In a toy tank, a small gearbox raises the camera on two arms. This is the half that holds motor, gears and arm pins. Millimetres: x rearward, y right from the middle, z up from the floor; places are x, z.

- Arm pins, fixed here: 1.5 mm at (10.2, 41.1), 2 mm at (17, 44.9), each with a straight knurl that bites 0.1 to 0.15 on the diameter. The arms are 10.6 wide.
- Gear pins: 1.5 x 14, at (21.5, 32.5) from y -7, and (31.1, 32.5) from y -5.6. Gears start at y -3.
- Motor: 8 high, 6 wide, 12 long, from x 37.3 rearward, axis y 5.5, z 23.
- A lid closes it at y 5.5, held by 1.7 mm tapping screws at (21.6, 20.3) and (43.9, 30.4).
- It hangs from faces at z 36 by 2 mm screws at x 16.5 and 31, y -10.4.
- Above z 36 stay within y ±7.4; below z 28, inside y -10.
- The drive presses the rear arm against it 76° above the rearward horizontal, 9 mm from its pin, at 15 mN m.
- 100,000 a year.

Gear centres and arm pivots have to agree, so one piece holds them all: an open box in injection-moulded ABS, 11 mm deep with a 1.3 mm floor. All pins lie across the vehicle, the way the mould opens, so their bores need no slides and keep their distances.

A plate 1.7 mm thick carries the arm pins outside the box. Its bores are 0.015 and 0.02 mm under the pins' plain size, with a lead-in. A moulded bore can vary by more than that, so it is the knurl's bite of 0.1 to 0.15 mm that holds the pins. The gear pins sit in 1.54 mm bores, in bosses that also space the gears off the floor. Ribs cradle the motor, whose axis lies in the lid's joint, so it is laid in from the side.

At the stop the drive makes the arm push with 15 / 9 = 1.7 N on a small pad, backed by a rib. Two ears about 2.5 mm thick take the hanging screws, and each has a gusset on both sides of its screw. Their holes stand upright, across the way the mould opens, and need a slide. An opening at the top lets the arm's teeth reach the gear.

CAD program (CadQuery, mm):

```python
"""Lift case."""

import math
import cadquery as cq

DRAFT = 0.7
THIN = 1.3  # walls and floor
CLEAR = 2.2
SMALL_PILOT = 1.35
SMALL_BOSS = 3.8
PIN_TIGHT = 1.485
AXLE_TIGHT = 1.98
LEAD_IN = 0.3
PIN_SEAT = 1.54
FRONT_BASE, REAR_BASE = (10.2, 41.1), (17, 44.9)
FRONT_LUG, REAR_LUG = (-17.4, 39), (-6.2, 44.8)  # on the folded head
FRONT_TOP, HEAD_TILT = (-3.8, 65), 20
LIFT_UP = 35  # the front link stands upright
TAIL = [(0, 2.4), (-5.6, 3.2), (-8, 0.8), (-10, 0.8), (-10, -1.3), (-4.5, -2.6), (0, -2.6)]  # of the rear link; its flat is the upper stop
MODULE = 0.4
PINION_TEETH = 12
WHEEL_TEETH = 36
SECTOR_TEETH = 30
SHIFT = 0.3
CENTRES = MODULE * (PINION_TEETH + WHEEL_TEETH) / 2
HUB = 3.5
END_PLAY = 0.15
WORM_PITCH_R = 2.4
SECTOR_FACE = 3.1
IDLER_ANGLE = -70
LIFT_MOTOR = (8, 6, 12, 3, 8)
IDLER_AT = tuple(c + MODULE * (SECTOR_TEETH + WHEEL_TEETH) / 2 * f(math.radians(IDLER_ANGLE)) for c, f in zip(REAR_BASE, (math.cos, math.sin)))
CLUTCH_AT = (IDLER_AT[0] + CENTRES, IDLER_AT[1])
WORM_Z = CLUTCH_AT[1] - MODULE * (WHEEL_TEETH / 2 - SHIFT) - WORM_PITCH_R
LIFT_HALF, CHEEK_Y, LIFT_MOTOR_X = 5.5, 7.2, 37.3
IDLER_Y = -2.6
LIFT_OUTLINE = [(12.2, 37.5), (12.2, 28), (16.5, 23.4), (19.3, 17.6), (50.7, 17.6), (50.7, 28.4), (46.6, 28.4), (46.6, 33.2), (36.5, 41.9), (16.5, 41.9)]
LIFT_SCREWS = [(21.6, 20.3), (43.9, 30.4)]
LIFT_MOUNTS, LIFT_MOUNT_Z, MOUNT_EAR = [(16.5, -10.4), (31, -10.4), (16.5, 10.4), (33, 12.3)], 36, 2.6
LIFT_PINS = [(IDLER_AT, -7), (CLUTCH_AT, -5.6)]


def on_head(x, z):
    dx, dz, tilt = x - FRONT_LUG[0], z - FRONT_LUG[1], math.radians(HEAD_TILT)
    return (FRONT_TOP[0] + dx * math.cos(tilt) + dz * math.sin(tilt),
            FRONT_TOP[1] - dx * math.sin(tilt) + dz * math.cos(tilt))


def rise(a, b):
    return math.degrees(math.atan2(b[1] - a[1], b[0] - a[0])) % 360


REAR_TOP = on_head(*REAR_LUG)
REAR_ANGLE = rise(REAR_BASE, REAR_TOP)
SIDES = (-1, 1)


def rod(a, b, d):
    way = cq.Vector(b) - cq.Vector(a)
    return cq.Solid.makeCylinder(d / 2, way.Length, cq.Vector(a), way)


def boss(root, tip, d):
    """A drafted boss or cored hole, d across at its tip."""
    way = cq.Vector(tip) - cq.Vector(root)
    return cq.Solid.makeCone(d / 2 + way.Length * math.tan(math.radians(DRAFT)), d / 2, way.Length, cq.Vector(root), way)


def pilot(mouth, floor, d):
    """A cored hole for a tapping screw, d across at its mouth."""
    return boss(mouth, floor, d - 2 * math.dist(mouth, floor) * math.tan(math.radians(DRAFT)))


def pin_bore(at, mouth, end, d):
    """A bore across the toy at an x, z place, with a lead-in at its mouth."""
    long, wide = end - mouth, d / 2 + LEAD_IN * math.tan(math.radians(30))
    return (
        cq.Workplane("XY", origin=(at[0], mouth, at[1]))
        .polyline([(0, -0.1), (wide, -0.1), (wide, 0), (d / 2, LEAD_IN), (d / 2, long), (0, long)])
        .close()
        .revolve(360, (0, 0), (0, 1))
    )


def block(x0, x1, y0, y1, z0, z1):
    return cq.Solid.makeBox(x1 - x0, y1 - y0, z1 - z0, cq.Vector(x0, y0, z0))


def inset(points, by):
    """A closed outline moved inward."""
    ring = [cq.Vector(*p) for p in points]
    hand = math.copysign(1, sum(a.cross(b).z for a, b in zip(ring, ring[1:] + ring[:1])))
    moved = []
    for before, p, after in zip(ring[-1:] + ring[:-1], ring, ring[1:] + ring[:1]):
        m, n = (cq.Vector(0, 0, hand).cross(way).normalized() for way in (p - before, after - p))
        moved.append((p + (m + n) * (by / (1 + m.dot(n)))).toTuple()[:2])
    return moved


def drafted(outline, root, tip):
    """An x, z outline at tip, drawn along y to root, where it is larger by the draft."""
    wider = inset(outline, -abs(tip - root) * math.tan(math.radians(DRAFT)))
    wires = [cq.Wire.makePolygon([cq.Vector(x, y, z) for x, z in points], close=True) for points, y in ((wider, root), (outline, tip))]
    return cq.Solid.makeLoft(wires, True)


def rib(x0, x1, z0, z1, root, tip):
    return drafted([(x0, z0), (x1, z0), (x1, z1), (x0, z1)], root, tip)


def along_y(at, y0, y1, d, shape=rod):
    return shape((at[0], y0, at[1]), (at[0], y1, at[1]), d)


def cheek(y0, y1):
    """The plate that carries the links' base pins. A hand that pushes the raised camera rearward, against the upper stop, drives the rear pin rearward, into the plate's broad side."""
    (front_x, front_z), (rear_x, rear_z) = FRONT_BASE, REAR_BASE
    return (
        cq.Workplane("XZ", origin=(0, y0, 0))
        .polyline([(front_x - 1.4, front_z - 1.3), (13, 35.5), (21, 35.5), (27, 41.5), (rear_x + 5, rear_z + 1), (rear_x + 0.6, rear_z + 2.3), (rear_x - 1.3, rear_z + 2), (front_x - 1, front_z + 1.6)])
        .close()
        .extrude(y0 - y1)
        .union(along_y(FRONT_BASE, y0, y1, 4))
        .union(along_y(REAR_BASE, y0, y1, 5))
    )


def mount_hole(x, y, foot=25):
    return rod((x, y, foot), (x, y, LIFT_MOUNT_Z + 0.5), CLEAR)


def mount_ear(x, y, root):
    """One of the four ears by which the lift hangs under the shell, with a gusset on each side of its screw."""
    tip, top, foot = y + math.copysign(2.4, y), LIFT_MOUNT_Z - 0.04, LIFT_MOUNT_Z - MOUNT_EAR + 0.04
    ear = cq.Workplane(obj=rib(x - 3.4, x + 3.4, foot, top, root, tip))
    for side in SIDES:
        gusset = (
            cq.Workplane("YZ", origin=(x + side * 2.75, 0, 0))
            .polyline([(root, foot + 0.5), (root, foot - 4), (tip, foot + 0.5)])
            .close()
            .extrude(0.55, both=True)
        )
        ear = ear.union(gusset)
    return ear.cut(mount_hole(x, y))


def motor_seats():
    return [rod((LIFT_MOTOR_X - 2, LIFT_HALF, WORM_Z), (LIFT_MOTOR_X + 1, LIFT_HALF, WORM_Z), LIFT_MOTOR[3] + 0.05),
            block(LIFT_MOTOR_X + LIFT_MOTOR[2] - 1, 55, LIFT_HALF - 1.3, LIFT_HALF + 1.3, WORM_Z - 3.1, WORM_Z + 3.1)]  # its nose, and the way out for its terminals


def sector_opening():
    return rib(8, 27.8, 36.5, 50, LIFT_HALF + 1, -LIFT_HALF)


def upper_stop():
    """The pad that the rear link's tail meets at the top of the lift, and the rib that backs it."""
    (x0, z), (x1, _) = TAIL[2:4]
    raised = cq.Location((REAR_BASE[0], 0, REAR_BASE[1]), (0, LIFT_UP - REAR_ANGLE, 0))
    return [rib(x1 - 0.6, x0 - 0.3, z + 0.05, z + 1.1, -LIFT_HALF - 0.5, -SECTOR_FACE).moved(raised),
            rib(10.3, 12.7, 34.2, 36.2, LIFT_HALF, -LIFT_HALF - THIN)]


can, flats, long, _, _ = LIFT_MOTOR
floor = -LIFT_HALF - 0.5
case = (
    cq.Workplane(obj=drafted(inset(LIFT_OUTLINE, 0.15), LIFT_HALF, -LIFT_HALF - THIN))
    .union(cheek(-CHEEK_Y, -LIFT_HALF))
    .cut(drafted(inset(LIFT_OUTLINE, THIN + 0.1), LIFT_HALF, -LIFT_HALF))
    .cut(sector_opening())
)
for at in (IDLER_AT, CLUTCH_AT):
    case = case.union(along_y(at, floor, IDLER_Y - 0.4 - END_PLAY, HUB, boss))
for at in LIFT_SCREWS:
    case = case.union(along_y(at, floor, LIFT_HALF, SMALL_BOSS, boss))

# cradle of the motor
case = case.union(rib(LIFT_MOTOR_X - 1.2, LIFT_MOTOR_X - 0.05, 18.5, WORM_Z + 2.6, floor, LIFT_HALF))
case = case.union(rib(LIFT_MOTOR_X + 2, LIFT_MOTOR_X + long + 0.6, WORM_Z + can / 2 + 0.05, WORM_Z + can / 2 + 1.1, floor, LIFT_HALF))
for x in (LIFT_MOTOR_X + 3, LIFT_MOTOR_X + long - 3):
    case = case.union(rib(x - 0.5, x + 0.5, 18.5, WORM_Z + can / 2 + 0.6, floor, LIFT_HALF - flats / 2))

case = case.union(along_y(IDLER_AT, floor, -8.2, HUB))
for x, y in LIFT_MOUNTS[:2]:
    case = case.union(mount_ear(x, y, floor))
for piece in upper_stop():
    case = case.union(piece)
for seat in motor_seats():
    case = case.cut(seat)
case = case.cut(pin_bore(FRONT_BASE, -CHEEK_Y, 0, PIN_TIGHT)).cut(pin_bore(REAR_BASE, -CHEEK_Y, 0, AXLE_TIGHT))
for at, y in LIFT_PINS:
    case = case.cut(along_y(at, y - 0.1, 0, PIN_SEAT))
for at in LIFT_SCREWS:
    case = case.cut(along_y(at, LIFT_HALF, -2, SMALL_PILOT, pilot))

result = case
```
